- Carries 1.5 A at 29 V from a dock to a spring leaf in a robotic mower's nose.
- Held in a polypropylene wall with a 5.91 mm bore, 15.9 mm long from the seat. Datum: the wall's face toward the mower, with a round seat 10.6 mm wide.
- The leaf, 30 mm wide, stands 83 mm in front of the datum when the mower is parked and pushes back with about 6 N.
- If the mower arrives crooked and its nose hits the pin, up to 137 N pushes along the pin toward the wall.
- A rubber sleeve, 5.8 mm bore and 70 mm long, covers the pin from near the wall.
- Behind the wall, a ring terminal with a 4.3 mm hole must stay tight for years although plastic creeps.
- Wet grass and rain. 60,000 a year.

Rain and current together rule out plated steel, whose coating the leaf would rub through. I take stainless 304 and cold-head it. At 60,000 a year that wastes far less metal than turning a 10 mm collar from bar.

The shank is 6 mm, so it presses into the 5.91 mm bore. A collar 10 mm across and 2 mm thick takes the mower's push: 137 N over 50 mm² is 2.7 MPa on the polypropylene. The pin ends 83.3 mm from the seat with a rounded tip, and about 11 mm stays bare beyond the sleeve.

Behind the wall the shank steps down to an M4 thread at 16 mm, so its shoulder stands 0.1 mm proud of the plastic. Washer, terminal and nut clamp against that steel shoulder, not the plastic, so creep cannot loosen the contact.

CAD program (CadQuery, mm):

```python
"""Charging pin. Z runs from its collar's seat toward the mower. The nut clamps washer and terminal against the shank's shoulder, so no plastic lies in that joint."""

import cadquery as cq

CONTACT_X = -498
DOCK_PIN_D = 6
DOCK_PIN_SEAT = -581
DOCK_PIN_NUT = -597
DOCK_PIN_THREAD = (4, 0.7, -23, -17.4)  # M4: diameter, pitch, start and end from the seat

r, length, shoulder, tail = DOCK_PIN_D / 2, CONTACT_X + 0.3 - DOCK_PIN_SEAT, DOCK_PIN_NUT - DOCK_PIN_SEAT, DOCK_PIN_THREAD[2]

pin = (
    cq.Workplane("XZ")
    .moveTo(0, tail)
    .lineTo(1.5, tail)
    .lineTo(2, tail + 0.5)
    .lineTo(2, shoulder)
    .lineTo(r, shoulder)
    .lineTo(r, 0)
    .lineTo(5 - 0.4, 0)
    .tangentArcPoint((0.4, 0.4))
    .lineTo(5, 2 - 0.5)
    .tangentArcPoint((-0.5, 0.5))
    .lineTo(r, 2)
    .lineTo(r, length - 2)
    .tangentArcPoint((-2, 2))
    .lineTo(0, length)
    .close()
    .revolve(360, (0, 0, 0), (0, 1, 0))
)

result = pin
```
